We need the pulsing element of a suction pool cleaner: a tube that flowing water pinches shut a few times a second and outside suction opens again. Each stop jerks the cleaner forward.

All distances run up the axis from the lower end face of the chamber's nose.
- The nose is 40.6 mm outside and 35.6 mm inside, 10 mm long. The tube seals here and mustn't be drawn in.
- A retaining lip with a bore of 33 mm lies 3.6 mm below the face.
- The chamber's bore is 47 mm.
- The outlet pipe starts at 97 mm. It is 27 mm across, with a barb of 27.8 mm, and enters the tube by 20 mm. A ring with a bore of 31.2 mm, 5.8 mm wide, clamps the tube at 106 mm.
- Flow is 8 cubic metres an hour, suction 0.3 bar.
- Life: 2,500 hours in chlorinated water. The owner changes it by hand, through the nose, with the outlet pipe and the ring on it.
- 50,000 a year, plus spares.

Millions of folds in chlorinated water call for an elastic material that doesn't take a set, so I choose silicone with a 2.4 mm wall. The waist is 12 by 34 mm. At full flow the water passes it at 6.9 m/s, which lowers the pressure by 24 kPa and closes it. Flat, it is 44.6 mm wide over its fins and clears the 47 mm chamber. Squeezed round, it is 31 mm over them and passes the nose. A fin 2 mm thick runs along each fold. Short ribs near the outlet keep that end from collapsing.

At the inlet, a 3 mm flange lies against the nose and two ribs press 0.8 mm into its bore. At the outlet, a groove holds the ring. The wall under it is squeezed from 2.4 to 2.1 mm by the pipe, and further as the barb passes, so the pipe can't slip out easily. The mould parts along the fins. Two cores meet at the waist, and the soft ends stretch over them. Life is still to be tested.

CAD program (FreeCAD, mm):

```python
"""Diaphragm: the pulsing tube, drawn along z with its inlet down.

s is the height on z. The lower end face of the chamber's nose, from which the brief measures, lies at s = 25.
"""

import math
import FreeCAD as App
import Part
from FreeCAD import Vector

rib_t = 2
nose_s, nose_r, nose_bore_r = 25, 20.3, 17.8  # the diaphragm passes through the nose with the outlet pipe and the ring on it
inlet_s, outlet_s, throat_r, skin = 22, 142, 13.5, 2.4
waist = [(38, 13.4, 13.4), (48, 11.8, 14.4), (62, 7.8, 16.3), (76, 6, 17), (90, 7.8, 16.3), (106, 11.8, 14.4), (118, 13.4, 13.4)]  # s, half gap, half width
seal_h = 0.8  # the inlet's ribs are squeezed by a fifth of the wall
fold_fin_y, fold_fin_s = 20.2, (62, 92)
diaphragm_ribs_y, diaphragm_ribs_s, diaphragm_ribs_top_s = (-10, -6, -2, 2, 6, 10), 88, 96
barb_s = 122
barb_r = throat_r + 0.4
ring_s = 131
ring_w = 6  # the groove's width
outlet_r = 17
origin, x_dir, y_dir, z_dir = Vector(0, 0, 0), Vector(1, 0, 0), Vector(0, 1, 0), Vector(0, 0, 1)


def outline(points, base=origin, across=x_dir):
    """A polygon on an upright plane through base; its points are (distance along across, s)."""
    corners = [base + across * a + z_dir * s for a, s in points]
    return Part.Face(Part.makePolygon(corners + corners[:1]))


def waist_body(more):
    sections = []
    for s, gap, width in waist:
        ellipse = Part.Ellipse(Vector(0, 0, s), width + more, gap + more).toShape()
        if width > gap:
            ellipse.rotate(origin, z_dir, 90)
        sections.append(Part.Wire([ellipse]))
    return Part.makeLoft(sections, True, False, False, 8)


def barb():
    """The outlet pipe's lower end, as far as the diaphragm covers it."""
    return [(throat_r - 0.3, barb_s), (barb_r, barb_s + 3), (barb_r, barb_s + 5), (throat_r, barb_s + 5.3), (throat_r, outlet_s)]


start, end = waist[0][0], waist[-1][0]
bore_r, collar_r, groove_r = throat_r - 0.3, nose_bore_r - 0.25, throat_r + skin
fin = [(15, start + 2), *[(fold_fin_y, s) for s in fold_fin_s], (15, end - 2)]

# a fin along each fold, and short ribs that keep the outlet from collapsing
fins = outline(fin + [(-y, s) for y, s in reversed(fin)], Vector(-rib_t / 2, 0, 0), y_dir)
stiffeners = [fins.extrude(Vector(rib_t, 0, 0))]
for y in diaphragm_ribs_y:
    high = math.sqrt(groove_r**2 - y**2) - 0.35
    rib = [(high - 7, diaphragm_ribs_s), (high, diaphragm_ribs_top_s), (high, end)]
    face = outline(rib + [(-x, s) for x, s in reversed(rib)], Vector(0, y - 0.8, 0))
    stiffeners.append(face.extrude(Vector(0, 1.6, 0)))
diaphragm = waist_body(skin).multiFuse(stiffeners).cut(waist_body(0))

# inlet: a flange against the chamber's nose, and two sealing ribs in its bore
flange = [(bore_r + 1.3, inlet_s + 1.5), (bore_r + 2.8, inlet_s), (nose_r - 0.3, inlet_s), (nose_r - 0.3, nose_s), (collar_r, nose_s)]
seals = [(r, nose_s + z + dz) for z in (2, 6) for r, dz in ((collar_r, 0), (nose_bore_r + seal_h, 0.8), (nose_bore_r + seal_h, 1.2), (collar_r, 2.6))]
inlet = outline([*flange, *seals, (groove_r + 0.2, start), (bore_r, start)]).revolve(origin, z_dir, 360)

# outlet: a groove for the ring, and a seat for the outlet pipe's barb
groove = [(outlet_r, ring_s), (groove_r, ring_s), (groove_r, ring_s + ring_w), (outlet_r, ring_s + ring_w)]
outlet = outline([(bore_r, end), (groove_r + 0.35, end), (outlet_r, barb_s), *groove, (groove_r + 0.2, outlet_s), *reversed(barb())]).revolve(origin, z_dir, 360)

result = diaphragm.multiFuse([inlet, outlet]).removeSplitter()
Part.show(result)
```
